- Job: closes the cell compartment in the back of a toy lizard, keeps the cells in place and carries the spiny crest.
- Datum: hip axle at mid-width; x rearward, z up, mm.
- Opening in the body: x -48.5 to 37, lower edge at z 14, lower corners rounded to 5. The skin continues the body's: 47 wide at most, top at z 25.
- Front catch: a 5 mm wide shaft in the body, with a ledge ahead of x -48.5 whose underside is at z 17.1.
- Rear: one 2.3 mm tapping screw from below at x 26.5 on the centreline. The body's seat is at z 11, in a socket 5.2 wide and 1 deep, and 5 mm of thread stand above it.
- Cells: three AAA, 10.5 across, centred at x -5. Axes at z 16.7 in the middle and z 12.4 at 10.1 to each side.
- Children of six and over; must open only with a tool, many times.
- 100,000 a year.

One screw has to be enough, so the front edge hooks in and the rear is screwed. The tab is 4.6 mm wide and 1.5 mm thick, and reaches 1.85 mm past the edge, under the ledge. The cover tilts in and needs no flexing snap that would tire.

Injection-moulded ABS gives a stiff 1.8 mm shell that takes a tapping screw repeatedly. The 5 mm boss comes down to the seat at z 11. Its pilot hole is 9.5 mm deep, well past the 5 mm of thread.

Two ribs, 12 mm to each side of the cells' middle, are cut to a 10.6 mm circle round each cell, so a drop cannot throw them off their contacts.

The edge stands back 0.15 mm from the opening at each end. The crest teeth rise up to about 6.7 mm above the skin and thin toward their tips, so they leave the mould straight upward with the rest.

The model, in CadQuery:

```python
"""Back cover."""

import math

import cadquery as cq

WALL = 1.8  # shells
DRAFT = 0.7  # bosses and ribs
SIDES = (-1, 1)
PILOT_D = 1.9
BOSS_D = 5
TORSO = (
    (-56, 4.5, 0, 10.5, 5.5, 2.2, 2.2, 0.02), (-54, 9, -4.5, 15, 5.5, 2.2, 2.2, 0.02), (-50, 13.5, -9, 19, 5.5, 2.2, 2.2, 0.02),
    (-44, 17.5, -13.5, 21.5, 4.5, 2.3, 2.3, 0.02), (-35, 21, -18, 23.5, 1, 2.4, 2.3, 0.02), (-22, 23, -20.5, 24.5, 0.5, 2.3, 2.2, 0.02),
    (-5, 23.5, -21, 25, 0.5, 2.2, 2.15, 0.02), (12, 23, -20.5, 24.5, 0.5, 2.3, 2.15, 0.02), (26, 20, -17.5, 23, 0.5, 2.4, 2.3, 0.02),
    (35, 15, -12, 20.5, 0.5, 2.3, 2.1, 0.02), (40.5, 10.5, -7.5, 17, 0.5, 2.2, 2.1, 0.02), (43.5, 5, -4, 10.5, 0.5, 2.2, 2.1, 0.02))
COVER_X, COVER_Z, COVER_R, COVER_GAP = (-48.5, 37), 14, 5, 0.15
BACK_CREST = ((-50, 20), (-43, 25), (-34.5, 28.5), (-25.5, 30), (-15, 31.5), (-5, 31.5), (4.5, 31.5), (14.5, 31), (22.5, 29), (30, 27), (35.5, 25))  # tips: x, z
FINE_DEPTH, FINE_GROOVE = 0.2, 0.5  # the grooves between the back's scales
BACK_SCALES, BACK_SCALE_PITCH, BACK_SCALE_SLANT = ((-43, 3), (-41, 11.5), (-30, 15.5), (-5, 17), (20, 15), (32, 10), (33, 3)), 7, 45  # their field from above: x, y
COVER_SCREW_X, COVER_SEAT = 26.5, 11
TAB_W, TAB_X, TAB_Z = 4.6, (-50.2, -46.3), (15.4, 16.9)  # the cover's tab
CELL_D = 10.3
CELL_X, CELL_Y, CELL_Z, SIDE_CELL_Z, KEEPER_X = -5, 10.1, 16.7, 12.4, 12


def even(rows, count, steps):
    """Rows at even steps, on curves that pass through the given ones and never overshoot them."""
    rates = [[(v - u) / h for u, v in zip(a, b)] for a, b, h in zip(rows, rows[1:], steps)]
    slopes = [rates[0], *([2 * p * q / (p + q) if p * q > 0 else 0 for p, q in zip(a, b)] for a, b in zip(rates, rates[1:])), rates[-1]]
    out = []
    for i in range(count):
        s, k = i * sum(steps) / (count - 1), 0
        while k < len(steps) - 1 and s > steps[k]:
            s, k = s - steps[k], k + 1
        t, h = s / steps[k], steps[k]
        out.append([(1 + 2 * t) * (1 - t) ** 2 * a + t * (1 - t) ** 2 * h * p + t * t * (3 - 2 * t) * b + t * t * (t - 1) * h * q
                    for a, b, p, q in zip(rows[k], rows[k + 1], slopes[k], slopes[k + 1])])
    return out


def stations(rows, count):
    return even(rows, count, [math.hypot(b[0] - a[0], max(abs(v - u) for u, v in zip(a[1:4], b[1:4]))) for a, b in zip(rows, rows[1:])])


def row_at(rows, x):
    fine = stations(rows, 200)
    k = min(max(sum(r[0] <= x for r in fine), 1), len(fine) - 1)
    return [u + (v - u) * (x - fine[k - 1][0]) / (fine[k][0] - fine[k - 1][0]) for u, v in zip(fine[k - 1], fine[k])]


def section(x, half, bottom, top, mid, n_top, n_low, lean):
    """The outline across X: two arches that meet at the widest line."""
    edges = []
    for high, power, slope in ((top - mid, n_top, lean), (bottom - mid, n_low, min(lean, 0.02))):
        inward, turns = slope * abs(high), [k * math.pi / 200 for k in range(201)]
        rise = [math.sin(t) ** (2 / power) if 0 < k < 200 else 0 for k, t in enumerate(turns)]
        fine = [cq.Vector(x, (half - inward * r) * math.copysign(abs(math.cos(t)) ** (2 / power), math.cos(t)), mid + high * r) for t, r in zip(turns, rise)]
        run = [0]
        for a, b in zip(fine, fine[1:]):
            run.append(run[-1] + (b - a).Length)
        points = [fine[0]]
        for k in range(1, 10):
            s = run[-1] * k / 10
            i = sum(r <= s for r in run) - 1
            points.append(fine[i] + (fine[i + 1] - fine[i]) * ((s - run[i]) / (run[i + 1] - run[i])))
        points.append(fine[-1])
        ways = [cq.Vector(0, -inward, way * high).normalized() * (run[-1] / 10) for way in (1, -1)]
        edges.append(cq.Edge.makeSpline(points, tangents=ways, parameters=list(range(11)), scale=False))
    return cq.Wire.assembleEdges(edges)


def body(rows, wall=0):
    """A smooth solid through the rows; with a wall, the room inside it."""
    if wall:
        fine, inner = stations(rows, 120), []
        for before, r, after in zip([fine[0], *fine], fine, [*fine[1:], fine[-1]]):
            half, bottom, top = (r[i] + way * wall * math.hypot(1, (after[i] - before[i]) / (after[0] - before[0])) for i, way in ((1, -1), (2, 1), (3, -1)))
            if rows[0][0] + wall <= r[0] <= rows[-1][0] - wall and half > 1.5 and top - bottom > 3:
                inner.append((r[0], half, bottom, top, min(max(r[4], bottom + 1.2), top - 1.2), *r[5:]))
        rows = inner
    return cq.Workplane(obj=cq.Solid.makeLoft([section(*r) for r in stations(rows, 24)]))


def post(x, y, root, tip, d, draft=DRAFT):
    """A boss or a core pin along Z that is d across at its tip."""
    high, foot = abs(tip - root), cq.Plane((x, y, root), (0.6, 0.8, 0), (0, 0, tip - root))
    return cq.Solid.makeCone(d / 2 + high * math.tan(math.radians(draft)), d / 2, high).moved(foot.location)


def pilot(x, y, mouth, depth):
    """The tapered hole for a tapping screw; a negative depth runs toward -Z."""
    return post(x, y, mouth - math.copysign(0.5, depth), mouth + depth, PILOT_D - 2 * abs(depth) * math.tan(math.radians(DRAFT)))


def crest(rows, tips, sunk=1.2):
    """A row of teeth along the spine, each rising from the foot of the one before to its tip."""
    teeth = []
    for (x0, _), (x1, z1) in zip(tips, tips[1:]):
        ends = []
        for x, z, rake in ((x0 + 0.2, row_at(rows, x0)[3] + 0.9, 0), (x1, z1, 0.9)):
            foot = row_at(rows, x)[3] - sunk
            half = 0.45 + 0.28 * (z - foot)
            ends.append(cq.Wire.makePolygon([cq.Vector(x + rake, -half, foot), cq.Vector(x + rake, half, foot), cq.Vector(x, 0.45, z), cq.Vector(x, -0.45, z)], close=True))
        teeth.append(cq.Solid.makeLoft(ends, True))
    return cq.Workplane().newObject(teeth)


def back_scales():
    spots = [(x, 0) for x in range(TORSO[0][0], COVER_X[1] + 2 * BACK_SCALE_PITCH, BACK_SCALE_PITCH)]
    base = cq.Workplane("XY", origin=(0, 0, COVER_Z))
    left, right = (
        base.placeSketch(cq.Sketch().push(spots).rect(FINE_GROOVE, 80, way * BACK_SCALE_SLANT)).extrude(30)
        for way in SIDES
    )
    field = cq.Workplane("XY", origin=(0, 0, COVER_Z)).polyline(BACK_SCALES).close().extrude(30)
    return left.union(right).intersect(field).cut(body(TORSO, FINE_DEPTH))


def cover_zone(ends=0):
    """All that lies above the seam with the body, shortened at its ends."""
    return (
        cq.Workplane("XY", origin=(sum(COVER_X) / 2, 0, COVER_Z))
        .box(COVER_X[1] - COVER_X[0] - 2 * ends, 120, 60, centered=(True, True, False))
        .edges("|Y")
        .fillet(COVER_R)
    )


CELLS = ((-CELL_Y, SIDE_CELL_Z), (0, CELL_Z), (CELL_Y, SIDE_CELL_Z))

# two ribs hold the cells down
keepers = cq.Workplane("XZ")
root, tip = 26, COVER_Z + 2
more = (root - tip) * math.tan(math.radians(DRAFT))
for side in SIDES:
    x = CELL_X + side * KEEPER_X
    keepers = keepers.polyline([(x - 0.5 - more, root), (x + 0.5 + more, root), (x + 0.5, tip), (x - 0.5, tip)]).close()
keepers = (
    keepers.extrude(25, both=True)
    .intersect(body(TORSO, WALL / 2))
    .cut(cq.Workplane("YZ", origin=(-40, 0, 0)).pushPoints(CELLS).circle((CELL_D + 0.3) / 2).extrude(80))
    .cut(cq.Workplane("XY").box(80, CELL_Y + 4, CELL_Z + 2.5, centered=(True, True, False)))
)

# the tab that hooks under the body's ledge
neck, roof = COVER_X[0] + COVER_GAP, row_at(TORSO, COVER_X[0])[3]
tab = (
    cq.Workplane("XZ")
    .polyline([
        (TAB_X[0], TAB_Z[0]), (TAB_X[1] - 0.1, TAB_Z[0]), (TAB_X[1], roof), (neck, roof - 0.6),
        (neck, TAB_Z[1]), (TAB_X[0] + 0.5, TAB_Z[1]), (TAB_X[0], TAB_Z[1] - 0.3),
    ])
    .close()
    .extrude(TAB_W / 2, both=True)
)

grooves = back_scales()
result = (
    body(TORSO)
    .union(crest(TORSO, BACK_CREST))
    .intersect(cover_zone(ends=COVER_GAP))
    .cut(body(TORSO, WALL))
    .cut(grooves)
    .cut(grooves.mirror("XZ"))
    .union(keepers)
    .union(post(COVER_SCREW_X, 0, row_at(TORSO, COVER_SCREW_X)[3] - 0.9, COVER_SEAT, BOSS_D))
    .cut(pilot(COVER_SCREW_X, 0, COVER_SEAT, 9.5))
    .union(tab)
)
```
